Robot hands lift fresh plastic mouldings by clamping them between two soft faces. This is one such face; 3,000 are needed each year.

- It stays for good on a primed stainless plate, 33 x 28 x 2.66 mm with 4 mm corners. The plate's centre is the origin.
- Two pin heads, 5.2 mm wide and 0.7 mm high, stand on the plate at x = 0, y = ±5.
- A set screw in the plate at x = −11.9, y = 2.75 is turned from the front with a 0.9 mm hexagon key.
- Contact field at least 27 x 24 mm. Friction on dry plastic about 0.75.
- Mouldings are at up to 100 °C and must not be marked or stick. Thrust is up to 66 N, sometimes on one corner.
- A bracket plane lies at x = 18. Below the plate, 2.3 mm is free at the rim.

Heat, grip and clean mouldings point to silicone. It is moulded straight onto the primed plate, which bonds it and saves gluing. A lip 0.8 mm thick also wraps 1.5 mm under the plate's rim, so a sideways pull can't start peeling at the edge.

Outside it is 35 x 30 mm, which keeps 0.5 mm from the bracket plane. Above the plate there is 1.9 mm of silicone, and 1.2 mm over the pin heads, so no steel comes near the moulding.

The face carries 71 studs, 2 mm across and 0.4 mm high, at 3.5 mm pitch. They cover 30 x 26.5 mm. Air gets in between them, so the moulding doesn't stick when the grip opens. Under a corner load a stud flattens and the face around it helps.

One stud gives way to a 2.4 mm hole for the key. The front edges are rounded to 1.2 mm so that they don't print a line.

CAD program (build123d, mm):

```python
"""Pad. In x and y its origin is the plate's centre; z = 0 is the back of the lip, 0.8 mm behind the plate, and the studs point to +z.

The x values in CARRIER_X0, CARRIER_X1, SWITCH_FACE_X, SWITCH_X, PAD_X and GUIDES count from a line 9.5 mm from the plate's centre, toward the bracket plane; taking off PAD_X brings them to the origin.
"""

from build123d import *

BODY_W = 17
SWITCH_W = 6.4
PLUNGER_Y = 2.75
HEAD_INSET = 0.5  # the pad ends this far short of the bracket plane
CARRIER_X0 = -25
CARRIER_X1 = BODY_W / 2 - HEAD_INSET
SWITCH_SUNK = 0.4
SWITCH_FACE_X = CARRIER_X0 + SWITCH_SUNK
SWITCH_X = SWITCH_FACE_X + SWITCH_W / 2
PAD_L, PAD_W, PAD_H, PAD_R, PAD_EDGE_R, PAD_HEEL_R = 35, 30, 5.4, 5, 1.2, 0.5
PAD_X = CARRIER_X1 - PAD_L / 2
PAD_WALL, PAD_LIP_T, PAD_LIP_W = 1, 0.8, 1.5
STUD_D, STUD_H, STUD_PITCH, STUD_COUNT = 2, 0.4, 3.5, (9, 8)
PLATE_T = 2.66
PLATE_L, PLATE_W, PLATE_R = PAD_L - 2 * PAD_WALL, PAD_W - 2 * PAD_WALL, PAD_R - PAD_WALL
TRIP_ACCESS = 2.4  # hole in the silicone, in place of one stud
GUIDE_PITCH = 10
GUIDES = [(PAD_X, side * GUIDE_PITCH / 2) for side in (-1, 1)]
PIN_HEAD_D = 5.2
PIN_HEAD_L = 0.7
UP = (Align.CENTER, Align.CENTER, Align.MIN)
DOWN = (Align.CENTER, Align.CENTER, Align.MAX)

access = Vector(SWITCH_X - PAD_X, PLUNGER_Y)
studs = [place for place in GridLocations(STUD_PITCH, STUD_PITCH, *STUD_COUNT) if (place.position - access).length > (STUD_D + TRIP_ACCESS) / 2]
with BuildPart() as stud:
    Sphere((STUD_D**2 / 4 + STUD_H**2) / (2 * STUD_H), align=DOWN)
    split(bisect_by=Plane.XY.offset(-STUD_H))
with BuildPart() as pad:
    with BuildSketch():
        RectangleRounded(PAD_L, PAD_W, PAD_R)
    extrude(amount=PAD_H)
    fillet(pad.edges().group_by(Axis.Z)[-1], PAD_EDGE_R)
    fillet(pad.edges().group_by(Axis.Z)[0], PAD_HEEL_R)
    with BuildSketch(Plane.XY.offset(PAD_LIP_T)):
        RectangleRounded(PLATE_L, PLATE_W, PLATE_R)
    extrude(amount=PLATE_T, mode=Mode.SUBTRACT)
    with BuildSketch():
        RectangleRounded(PLATE_L - 2 * PAD_LIP_W, PLATE_W - 2 * PAD_LIP_W, PLATE_R - PAD_LIP_W)
    extrude(amount=PAD_LIP_T, mode=Mode.SUBTRACT)
    with Locations(*[(x - PAD_X, y, PAD_LIP_T + PLATE_T) for x, y in GUIDES]):
        Cylinder(PIN_HEAD_D / 2, PIN_HEAD_L, align=UP, mode=Mode.SUBTRACT)
    with Locations(access):
        Hole(TRIP_ACCESS / 2)
    with Locations((0, 0, PAD_H + STUD_H)), Locations(*studs):
        add(stud.part)

result = pad.part
```
